The front half of a cylinder's piston holds a ring magnet that works switches outside the housing. It also carries the front rubber bumper. Volume is 3,000 a year.

Measure from the joint face against the piston's other half, which is 39.2 mm in diameter. The magnet is 39 x 32 x 4 mm and starts at that face. The front rod's shoulder, 15.3 mm in diameter at its flat face, bears at 5 mm, and its 10.97 mm spigot passes through. The clamp force is about 10 kN.

The bumper is 28 mm outside, 19 mm inside and 3 mm thick, with a 29.4 mm foot 1 mm thick. At the end of the stroke it meets the cover at 8 mm, and metal must not touch there. The bore is 40.025 mm.

Steel here would draw the magnet's field away from the switches, so the piece is turned from 6061-T6 and chromated. About 127 MPa under the rod's shoulder suits that alloy.

A hub 31.8 mm in diameter and 4.2 mm long centres the magnet. The 39.2 mm rim in front of it and the piston's other half behind it shut the magnet in with 0.2 mm of end play, so the clamp force never reaches the brittle ring.

Overall length is 7 mm. The bumper sits in a recess 2 mm deep, on the same floor as the rod's shoulder, and stands 1 mm proud of the rim. A 29.6 mm undercut at that floor holds its foot.

Rim, bore and hub come from one chucking, which keeps them concentric. Against the bore the rim has 0.4 mm of clearance all round.

CAD program (FreeCAD, mm):

```python
"""Magnet holder."""

import FreeCAD as App
import Part
from FreeCAD import Vector

BORE = 40
EDGE = 0.3  # broken edges and small lead-ins
PISTON_D = BORE - 0.8
BUMPER_D = 28
BUMPER_FOOT_D, BUMPER_FOOT_T = 29.4, 1
RECESS_DEPTH, UNDERCUT_D = 2, BUMPER_FOOT_D + 0.2
HOLDER_L = 7
MAGNET_BORE = 32
MAGNET_T = 4
HUB_D, HUB_L = MAGNET_BORE - 0.2, MAGNET_T + 0.2
PISTON_BORE = 11


def half_section(*points):
    """The face for a revolve about Z, from (diameter, z) points."""
    corners = [Vector(d / 2, 0, z) for d, z in points]
    return Part.Face(Part.makePolygon(corners + corners[:1]))


floor = HOLDER_L - RECESS_DEPTH
profile = half_section(
    (PISTON_BORE, 0),
    (HUB_D - 2 * EDGE, 0),
    (HUB_D, EDGE),
    (HUB_D, HUB_L),
    (PISTON_D - 2 * EDGE, HUB_L),
    (PISTON_D, HUB_L + EDGE),
    (PISTON_D, HOLDER_L - EDGE),
    (PISTON_D - 2 * EDGE, HOLDER_L),
    # Bumper recess with its undercut
    (BUMPER_D + 2 * EDGE, HOLDER_L),
    (BUMPER_D, HOLDER_L - EDGE),
    (BUMPER_D, floor + BUMPER_FOOT_T),
    (UNDERCUT_D, floor + BUMPER_FOOT_T),
    (UNDERCUT_D, floor),
    (PISTON_BORE + 2 * EDGE, floor),
    (PISTON_BORE, floor - EDGE),
)
holder = profile.revolve(Vector(0, 0, 0), Vector(0, 0, 1), 360)

result = holder
Part.show(result)
```
